The padded wrist band of an air-driven rehabilitation glove is 40 mm wide and has loop pile outside. On a wrist 175 mm round, its two ends meet under the wrist, 1 mm apart. From that gap the band runs flat for 29 mm toward the thumb, then turns upward on an outside radius of 15 mm. A piece is needed that stays on the other end and closes the band on wrists up to 200 mm round, with at least 20 mm of hold left there. A helper opens it at every session, and it meets sweat. A 30 N tug on the hose, straight up from the back of the wrist, puts 15 N into the closure. 2,000 are needed a year.

Wrists vary and the band is opened daily, so I use hook tape that grips the band's own loop face anywhere along it. The tape is 1 mm thick, die-cut 25 mm wide and 59 mm long, which leaves 7.5 mm of band bare at each side.

About 9.5 mm is sewn to the fixed end and 49 mm runs free. On a 200 mm wrist the band's ends stand 26 mm apart, so 23 mm still grips. There, 15 N over 23 × 25 mm is 0.026 N/mm² in shear, which is light for hook and loop.

A flat tape would try to spring off where the band turns up. I therefore curve it over a form: 39 mm flat, a 55° bend that fits the 15 mm radius, and a 5 mm straight tail. The corners are rounded to 4 mm, because a square corner starts to peel first.

CAD program (build123d, mm):

```python
"""Hook tab. X runs from its sewn end toward the thumb, with the middle of the band's gap at x = 10. Z points up, and the hooks are on the upper face, z = 1 on the flat."""

import math
from collections import namedtuple
from build123d import *

MESH_HOLE = 1.5
CLOTH = 1
BAND_Y = (-39, 30)
BAND_LOW_R = 15
HOOK_WIDTH, HOOK_CORNER = 25, 4
HOOK_RUNS = ((BAND_Y[1] - BAND_Y[0] - 2 * BAND_LOW_R, -55, BAND_LOW_R), (5, 0, 0))


def point(frame, x=0, y=0, z=0):
    return (frame * Pos(x, y, z)).position


def way(frame, x=0, y=0, z=0):
    return point(frame, x, y, z) - frame.position


def rounded(corners):
    """A face in XY from corners (x, y, radius)."""
    ends = []
    for before, (x, y, radius), after in zip(corners[-1:] + corners[:-1], corners, corners[1:] + corners[:1]):
        corner = Vector(x, y)
        back, on = ((Vector(*p[:2]) - corner).normalized() for p in (before, after))
        half = math.radians(back.get_angle(on)) / 2
        reach = radius / math.tan(half)
        apex = corner + (back + on).normalized() * (radius / math.sin(half) - radius) if radius else corner
        ends.append((corner + back * reach, apex, corner + on * reach))
    edges = []
    for (a, b, c), following in zip(ends, ends[1:] + ends[:1]):
        if (c - a).length > 1e-6:
            edges.append(Edge.make_three_point_arc(a, b, c))
        edges.append(Edge.make_line(c, following[0]))
    return Face(Wire(edges))


Cloth = namedtuple("Cloth", "outline runs thickness holes", defaults=((),))


def bend_length(angle, radius, thickness):
    return math.radians(abs(angle)) * (radius + thickness / 2)


def bend_centre(angle, radius, thickness):
    return -radius if angle > 0 else radius + thickness


def run_starts(runs, thickness):
    """Where each straight begins: in the flat, and as a frame on the rolled piece."""
    starts = [(0, Location())]
    for straight, angle, radius in runs[:-1]:
        s, frame = starts[-1]
        centre = bend_centre(angle, radius, thickness)
        starts.append((s + straight + bend_length(angle, radius, thickness), frame * Pos(straight, 0, centre) * Rot(0, angle, 0) * Pos(0, 0, -centre)))
    return starts


def on_cloth(cloth, s, y):
    """Where a point of the flat comes to lie."""
    start, frame, (straight, angle, radius) = [(*at, run) for at, run in zip(run_starts(cloth.runs, cloth.thickness), cloth.runs) if at[0] <= s][-1]
    past, centre = max(s - start - straight, 0), bend_centre(angle, radius, cloth.thickness)
    return frame * Pos(s - start - past, y, centre) * Rot(0, past and angle * past / bend_length(angle, radius, cloth.thickness), 0) * Pos(0, 0, -centre)


def width_at(flat, s):
    ys = [p.Y for edge in flat.outer_wire().edges() for p in edge.find_intersection_points(Edge.make_line((s, -500), (s, 500)))]
    return Vector(min(ys), max(ys))


def upright(y0, y1, z0, z1):
    return Wire.make_polygon([(0, y0, z0), (0, y1, z0), (0, y1, z1), (0, y0, z1)])


def plain_strip(runs, thickness, width):
    length = run_starts(runs, thickness)[-1][0] + runs[-1][0]
    return Cloth(((0, 0, 0), (length, 0, 0), (length, width, 0), (0, width, 0)), runs, thickness)


def hook_cloth():
    tape = plain_strip(HOOK_RUNS, CLOTH, HOOK_WIDTH)
    return tape._replace(outline=tuple((s, y, HOOK_CORNER) for s, y, _ in tape.outline))


cloth = hook_cloth()

flat, t = rounded(list(cloth.outline)), cloth.thickness
box = flat.bounding_box()
with BuildPart() as piece:
    for (s, frame), (straight, angle, radius) in zip(run_starts(cloth.runs, t), cloth.runs):
        with BuildSketch(mode=Mode.PRIVATE) as run:
            add(flat)
            with Locations((s + straight / 2, 0)):
                Rectangle(straight, 1000, mode=Mode.INTERSECT)
        extrude(run.sketch.moved(frame * Pos(-s, 0, 0)), t, dir=way(frame, z=1))
        if angle:
            centre, length, foot = bend_centre(angle, radius, t), bend_length(angle, radius, t), frame * Pos(straight, 0, 0)
            widths = [width_at(flat, s + straight + length * k / 6) for k in range(7)]
            even = all((w - widths[0]).length < 1e-6 for w in widths)
            y0, y1 = (widths[0].X, widths[0].Y) if even else (box.min.Y - 1, box.max.Y + 1)
            bend = Solid.revolve(Face(upright(y0, y1, 0, t)), abs(angle), Axis((0, 0, centre), (0, angle, 0)))
            if not even:
                widths = [2 * widths[0] - widths[1], *widths, 2 * widths[-1] - widths[-2]]
                turns = [Pos(0, 0, centre) * Rot(0, angle * k / 6, 0) * Pos(0, 0, -centre) for k in range(-1, 8)]
                bend &= Solid.make_loft([upright(w.X, w.Y, -1, t + 1).moved(turn) for w, turn in zip(widths, turns)])
            add(bend.moved(foot))
    if cloth.holes:
        with Locations(*(on_cloth(cloth, *hole) for hole in cloth.holes)):
            Cylinder(MESH_HOLE / 2, 3 * t, mode=Mode.SUBTRACT)

result = piece.part
```
